- A seat for the thumbscrew that locks a small aluminium gate; opened and shut many times a day.
- Datum: the mouth at z = 0, on the bush's own axis.
- It sits in a blind hole in the gate, 4 mm across and 4 mm deep, mouth flush.
- The screw's hardened tip is a 60 degree cone, 0.4 mm at the point and 2.3 mm at its base. With the gate shut, the screw's axis lies 0.3 mm to one side, so that the push also draws the gate onto its plate.
- It should still catch a gate that stands 1 mm ajar.
- Finger torque of about 0.1 N m gives some 170 N along the screw.
- 600 a year, near saline.

Bare aluminium would soon be dented by a hard cone pushing with 170 N on one side. So the seat is a separate bush, turned from 420 stainless, hardened to 50 HRC and passivated.

The hollow has the screw's own 60 degree angle, so the two touch along a line even though their axes are 0.3 mm apart. The mouth is 3.4 mm wide. Its edge lies 1.7 mm from the axis and the screw's point has a radius of 0.2 mm, so the point still enters at an offset of 1.5 mm. Less the 0.3 mm it keeps when shut, it catches a gate 1.2 mm ajar.

The cone runs down to a 1.2 mm through bore, which the point enters without touching bottom. Outside, 3.9 mm in the 4 mm hole leaves a gap for adhesive. The length of 4 mm fills the hole, so the bottom takes the thrust and the bond only keeps the bush in.

The model, in build123d:

```python
"""Latch bush. Its mouth is at z = 0."""

from math import radians, tan
from build123d import *

LEAD_IN = 0.3
LATCH_ANGLE = 60
BUSH_D = 3.9
BUSH_L = 4
BUSH_MOUTH = 3.4
BUSH_BORE = 1.2
LATCH_TAPER = 2 * tan(radians(LATCH_ANGLE / 2))


def turned(profile, mode=Mode.ADD):
    """A profile of (diameter, z) points, turned about z."""
    with BuildSketch(Plane.XZ) as half:
        Polygon(*[(d / 2, z) for d, z in profile], align=None)
    revolve(half.sketch, Axis.Z, mode=mode)


with BuildPart() as bush:
    turned([(BUSH_MOUTH, 0), (BUSH_D, 0), (BUSH_D, BUSH_L - LEAD_IN), (BUSH_D - 2 * LEAD_IN, BUSH_L), (BUSH_BORE, BUSH_L), (BUSH_BORE, (BUSH_MOUTH - BUSH_BORE) / LATCH_TAPER)])

result = bush.part
```
